Two of these carry the screen and head of a reception robot, one in each upright; 7,200 a year. Each stands on a cast foot and carries a steel bridge 824 mm above it. Both are joined to it by M8 screws along its length, 18 mm ahead of and behind its axis. A knock bends its lower end with 83 N·m fore and aft, or 57 N·m sideways.

Heights from the foot's seat: covers rest on its inner side, 10 mm from the axis, with M4 screws at 50 and 83 mm, 19 mm ahead and behind; a screen rail has M4 screws on the axis at 208, 378, 568 and 743 mm. One M3 screw enters the front at 58 mm, 4.5 mm outboard of the axis. Four 4 mm cables must run up inside. The covers leave a space 23 mm wide and 53 mm deep, but on the outer side their tongues come as near as 10.2 mm to the axis, and at 54 mm a rib meets the front 25 mm from the axis.

The part is the same from end to end and needs a cable duct, so a hollow 6063-T6 extrusion gives nearly everything in one profile; the rest is sawing, drilling and tapping.

The section is 20 × 50 mm, with the long side fore and aft where the larger moment acts. There it sees about 13 MPa, and sideways about 20 MPa.

Two round ports of 6.8 mm run the whole length at ±18 mm. That is the tapping size for M8, so both ends are simply tapped 20 mm deep, with no welded plates. Between the ports lies a 12 × 22 mm duct, with ample room to pull four leads through.

The duct's side walls are 4 mm thick, which gives the rail's M4 screws 5.7 turns of thread. The cover screws go in at the ports, where the wall is 6.6 mm. The M3 holes are 7 mm deep, one in each edge, so that one part serves both uprights.

The model, in CadQuery:

```python
"""Upright core. An extrusion with a cable duct between two screw ports.

z = 0 lies 28 mm above the foot's seat, and the inner side faces -X.
"""

import cadquery as cq

SIDES = (1, -1)
CORE_X, CORE, CORE_ENDS, CORE_PORT, CORE_VOID, CORE_R = 211.5, (20, 50), (-28, 796), 18, (12, 22), (2, 3)
COVER_V, FOOT_SCREW_W, COVER_SCREW_W, FRONT_SCREW = 19, 22, 55, (216, 26)
RAIL_BOLT_W = (180, 350, 540, 715)
M8_CORE = 6.8

PORTS = [(0, s * CORE_PORT) for s in SIDES]
CORE_TAP = 20
COVER_SCREWS = [(s * COVER_V, COVER_SCREW_W) for s in SIDES]
FOOT_SCREWS = [(s * COVER_V, FOOT_SCREW_W) for s in SIDES]
RAIL_SCREWS = [(0, w) for w in RAIL_BOLT_W]
CORE_EDGE_TAP, CORE_EDGE_HOLE = 7, (FRONT_SCREW[0] - CORE_X, FRONT_SCREW[1] + 4)

low, high = CORE_ENDS
bottom = cq.Workplane("XY", origin=(0, 0, low))
top = cq.Workplane("XY", origin=(0, 0, high))
inner_side = cq.Workplane("YZ", origin=(-CORE[0] / 2, 0, 0))

void = bottom.rect(*CORE_VOID).extrude(high - low).edges("|Z").fillet(CORE_R[1])
part = (
    bottom.rect(*CORE).extrude(high - low)
    .edges("|Z").fillet(CORE_R[0])
    .cut(void)
    .cut(bottom.pushPoints(PORTS).circle(M8_CORE / 2).extrude(high - low))
    .cut(bottom.pushPoints(PORTS).circle(8 / 2).extrude(CORE_TAP))
    .cut(top.pushPoints(PORTS).circle(8 / 2).extrude(-CORE_TAP))
    .cut(inner_side.pushPoints(COVER_SCREWS + FOOT_SCREWS + RAIL_SCREWS).circle(4 / 2).extrude(CORE[0] / 2))
)
for s in SIDES:
    edge = cq.Workplane("XZ", origin=(0, s * CORE[1] / 2, 0))
    part = part.cut(edge.center(*CORE_EDGE_HOLE).circle(3 / 2).extrude(s * CORE_EDGE_TAP))

result = part
```
